This panel closes the back of the robot's base and carries the mains entry and cooling fans. Take x from the base's middle, to the right as seen from the front, and z up from its lower edge. The side rails end flush at x = ±442, are 112 high, and have M4 threads at x = ±435, z = 8.5 and 81.5. Two 80 mm fans blow out at x = ±270, z = 57, with M4 screws on a 71.5 mm square; air passes them between diameters 32 and 76. The fused inlet at x = -360, z = 60 needs a 27.5 x 32 opening and M3 screws 40 apart, side by side. A snap-in breaker at x = 360, z = 60 needs 30 x 22. An M4 earth screw goes at x = 212, z = 50. Fingers must stay out of the fans, and people will tug the mains cord. We need 200 a year.

Everything here is an opening in one flat face, so the panel is a laser-cut sheet, 884 x 112 mm, with no bends. I use 2 mm DC01 steel: it is held only at its ends and has to take a pull on the cord. It is zinc plated, which still lets the earth tag bite through to metal.

I could cut one round hole for each fan and add a bought guard, but slots do both jobs in the same cut. Nine slots of 4 x 50 mm, 7 mm apart, keep fingers out. They open about 1,290 mm² of the 3,730 mm² ring that each fan sweeps, or 35 %. The 3 mm webs between them stay in one piece with the panel.

The edges are to be broken 0.3 mm on both faces after cutting, because hands and wires pass them. The program leaves them sharp, so the drawing must ask for it.

The part in FreeCAD (millimetres):

```python
"""Rear panel. With the fans, the mains inlet and the breaker"""

import FreeCAD as App
import Part
from FreeCAD import Vector

AFT = Vector(0, 1, 0)
SIDES = (-1, 1)  # left, right
CLEARANCE = {2.5: 2.9, 3: 3.4, 4: 4.5, 5: 5.5, 6: 6.6, 8: 9}
BASE_H = 112
BASE_HALF = 442
REAR_T = 2
SIDE_PORTS = [(-7, 81.5), (-7, 8.5)]  # x, z
SWITCH_CUT = (30, 22)
FAN_XS = (-270, 270)
FAN_Z = 57
FAN_HOLES = 71.5
INLET_AT, INLET_CUT, INLET_SCREWS = (-360, 60), (27.5, 32), 40  # IEC 60320 C14
BREAKER_AT = (360, 60)  # in the rear panel
VENT = (50, 4)
BOND_REAR = (212, 50)


def span(size, middle=0):
    return middle - size / 2, middle + size / 2


def square(side, x=0, y=0):
    return [(x + sx * side / 2, y + sy * side / 2) for sx in SIDES for sy in SIDES]


def at_y(y, points):
    return [(x, y, z) for x, z in points]


def patch(x, z, radius):
    """A rounded plate between the given limits."""
    plate = Part.makeBox(x[1] - x[0], REAR_T, z[1] - z[0], Vector(x[0], -REAR_T, z[0]))
    corners = [e for e in plate.Edges if e.BoundBox.YLength > REAR_T / 2]
    return plate.makeFillet(radius, corners)


def slot(x, z, length, width):
    """An upright slot through the panel."""
    r = width / 2
    low, high = span(length - width, z)
    wire = Part.Wire([
        Part.LineSegment(Vector(x + r, 0, low), Vector(x + r, 0, high)).toShape(),
        Part.Arc(Vector(x + r, 0, high), Vector(x, 0, high + r), Vector(x - r, 0, high)).toShape(),
        Part.LineSegment(Vector(x - r, 0, high), Vector(x - r, 0, low)).toShape(),
        Part.Arc(Vector(x - r, 0, low), Vector(x, 0, low - r), Vector(x + r, 0, low)).toShape(),
    ])
    return Part.Face(wire).extrude(AFT * -REAR_T)


def drilled(points, out, d, deep):
    return [Part.makeCylinder(d / 2, deep, Vector(*p), out * -1) for p in points]


panel = patch(span(2 * BASE_HALF), (0, BASE_H), 1)
cuts = [
    patch(span(INLET_CUT[0], INLET_AT[0]), span(INLET_CUT[1], INLET_AT[1]), 1),
    patch(span(SWITCH_CUT[0], BREAKER_AT[0]), span(SWITCH_CUT[1], BREAKER_AT[1]), 2),
]
cuts += [slot(x + i * (VENT[1] + 3), FAN_Z, *VENT) for x in FAN_XS for i in range(-4, 5)]
cuts += drilled([(s * (BASE_HALF + x), 0, z) for s in SIDES for x, z in SIDE_PORTS], AFT, CLEARANCE[4], REAR_T)
cuts += drilled(at_y(0, [BOND_REAR, *[p for x in FAN_XS for p in square(FAN_HOLES, x, FAN_Z)]]), AFT, CLEARANCE[4], REAR_T)
cuts += drilled([(x, 0, INLET_AT[1]) for x in span(INLET_SCREWS, INLET_AT[0])], AFT, CLEARANCE[3], REAR_T)

result = panel.cut(cuts)
Part.show(result)
```
